A toy quadcopter stands on four hollow plastic legs and needs something soft and non-marking under each. The leg's end is an oval of about 13.7 by 10.5 mm with rounded edges. In its middle is a 2.6 mm hole through 1.4 mm of plastic. Behind the hole there is 3.6 mm of free height before the motor, between two ribs that stand 4 mm apart, evenly about the hole.

The part must keep the leg at least 2 mm off the floor. It goes in by hand, without tools or glue, and must stay in when the craft slides or is dropped. At rest each one carries 0.3 N; after a 1 m fall one of them may meet the floor first, with 1.2 J behind it. Indoor floors only. We use 400,000 a year.

Softness and a push-in fixing point to one piece of thermoplastic elastomer, injection moulded. The pad is 8 mm across at the leg and 2.5 mm thick, with a 1.2 mm radius round its lower edge so that it slides over carpet instead of catching.

A 2.6 mm stem, 1.4 mm long, fills the hole. Above it a barb widens to 3.4 mm, 0.4 mm a side over the hole, and narrows to 2 mm at its tip to find the way in. The barb is 1.4 mm high, which leaves 2.2 mm to the motor. The material is soft enough for the barb to squeeze through the hole and also to strip out of a plain cavity, so the mould needs no slides. How much of a fall it absorbs is to be tested.

The model, in build123d:

```python
"""Foot."""

import math
from build123d import *

SEAM = 26  # height above the floor of the joint between the craft's two shells, from which LEG_BOTTOM is measured
DRAFT = 1
LEAD_IN = 0.3
LEG_BOTTOM = -23.5
FOOT_D, FOOT_STEM_D, FOOT_STEM_H, FOOT_BARB, FOOT_BARB_H = 8, 2.6, 1.4, 0.4, 1.4
FOOT_H = SEAM + LEG_BOTTOM
UP = (Align.CENTER, Align.CENTER, Align.MIN)


def post(d, z0, z1, draft=DRAFT):
    """A round boss or core from z0, where it is d across, widening to its root at z1."""
    r = d / 2 + abs(z1 - z0) * math.tan(math.radians(draft))
    base = Plane((0, 0, z0), z_dir=(0, 0, z1 - z0))
    return Solid.make_cone(d / 2, r, abs(z1 - z0), base) if draft else Solid.make_cylinder(r, abs(z1 - z0), base)


with BuildPart() as foot:
    add(post(FOOT_D - 0.6, -FOOT_H, 0, 7))
    fillet(foot.faces().sort_by(Axis.Z)[0].edges(), 1.2)
    Cylinder(FOOT_STEM_D / 2, FOOT_STEM_H, align=UP)
    with Locations((0, 0, FOOT_STEM_H)):
        Cone(FOOT_STEM_D / 2 + FOOT_BARB, FOOT_STEM_D / 2 - LEAD_IN, FOOT_BARB_H, align=UP)

result = foot.part
```
